- Smooths the water's path from the tapering tail of an underwater vehicle into its upper port stern thruster.
- Datum: x aft from the vehicle's nose plate; y to starboard and z up from mid-waist.
- Thruster: its axis runs fore and aft at y = -155, z = 155 mm. A mounting plate ahead of it begins at x = 2,168.
- Shell: ABS, round about an axis at y = 0, z = 6. Its radius falls from 320 mm at x = 1,680 to 135 mm at x = 2,110, with a generous curve between. The nacelle is bonded to it.
- No structural load, only water flow at a few knots.
- It goes to 100 m depth and comes back up, and must neither crush nor hold air or water.
- 20 a year, painted to match the shell.

Two round bodies on different axes meet here in a curve that no sheet follows. At 20 a year a mould would not pay, so the part is sintered in PA12, which builds that edge directly.

The form is turned about the thruster's own axis. It swells to about 95 mm radius and narrows again toward the thruster, ending at x = 2,135, 33 mm clear of the mounting plate. Where it would enter the shell it is cut away, leaving a 0.1 mm glue line.

The wall is 3 mm, because the inside floods and sees no pressure difference. A 12 mm hole in the aft end lets water in and out, and a 6 mm hole at the top lets air escape. These two alone would still hold water: the aft hole's lower edge is at z = 149 and the inside reaches down to z = 63, so with the vehicle level and out of the water a pool up to 86 mm deep would stay behind. A 6 mm drain hole therefore runs straight down through the bottom wall at x = 2,040, y = -165, just outboard of the glue line; that leaves about 1 mm. The side toward the shell is open, so loose powder falls out after printing.

The part in CadQuery (millimetres):

```python
"""Upper port nacelle."""

import math
import cadquery as cq

SEAM = 0.1  # root gap of a weld, and thickness of a glue line
UPPER_SHELL = dict(axis=6, profile=[(160, 0), (190, 320), (1680, 320), (2110, 135), (2120, 0)], radii=[170, 500, 60])
UPPER_NACELLE = [(1790, 0), (1790, 45), (1900, 95), (2050, 95), (2135, 66), (2135, 0)]
NACELLE_RADII = [6, 200, 150, 8]
VENT_D = 6
NACELLE_VENT = 1975
NACELLE_DRAIN = (2040, -165)  # x and y: beside the shell, where an upper nacelle's inside is lowest
STERN_OFFSET = 155
NACELLE_T = 3


def beside(points, radii, gap):
    """The same line a gap to its left, and the radii that its corners then have; all corners turn right."""
    points = [cq.Vector(*p) for p in points]
    left = [cq.Vector(0, 0, 1).cross(b - a).normalized() for a, b in zip(points, points[1:])]
    corners = [p + (m + n) * (gap / (1 + m.dot(n))) for p, m, n in zip(points[1:], left, left[1:])]
    moved = [points[0] + left[0] * gap, *corners, points[-1] + left[-1] * gap]
    return [(p.x, p.y) for p in moved], [r + gap for r in radii]


def turned(plane, profile, radii, gap=0):
    """A round body about the plane's x axis, with rounded corners, grown by the gap."""
    points, radii = beside(profile, radii, gap)
    points[0], points[-1] = (points[0][0], 0), (points[-1][0], 0)
    sketch = cq.Workplane(plane).moveTo(*points[0])
    corners = [cq.Vector(*p) for p in points]
    for a, b, c, radius in zip(corners, corners[1:], corners[2:], radii):
        run = radius * math.tan((b - a).getAngle(c - b) / 2)
        into = b + (a - b).normalized() * run
        out = b + (c - b).normalized() * run
        sketch = sketch.lineTo(into.x, into.y).tangentArcPoint((out.x, out.y), relative=False)
    return sketch.lineTo(*points[-1]).close().revolve(360, (0, 0, 0), (1, 0, 0))


nacelle_plane = cq.Plane(origin=(0, -STERN_OFFSET, STERN_OFFSET), xDir=(1, 0, 0), normal=(0, 1, -1))
shell_plane = cq.Plane(origin=(0, 0, UPPER_SHELL["axis"]), xDir=(1, 0, 0), normal=(0, 1, 0))

hollow = turned(nacelle_plane, UPPER_NACELLE, NACELLE_RADII, -NACELLE_T)
shell_form = turned(shell_plane, UPPER_SHELL["profile"], UPPER_SHELL["radii"], SEAM)
nacelle = turned(nacelle_plane, UPPER_NACELLE, NACELLE_RADII).cut(hollow).cut(shell_form)

# it floods
flood = (
    cq.Workplane("YZ", origin=(UPPER_NACELLE[-1][0] - NACELLE_T, -STERN_OFFSET, STERN_OFFSET))
    .circle(12 / 2)
    .extrude(NACELLE_T)
)
vent = cq.Workplane("XY", origin=(NACELLE_VENT, -STERN_OFFSET, STERN_OFFSET)).circle(VENT_D / 2).extrude(100)
# it drains
drain = cq.Workplane("XY", origin=(*NACELLE_DRAIN, STERN_OFFSET)).circle(VENT_D / 2).extrude(-100)

result = nacelle.cut(flood).cut(vent).cut(drain)
```
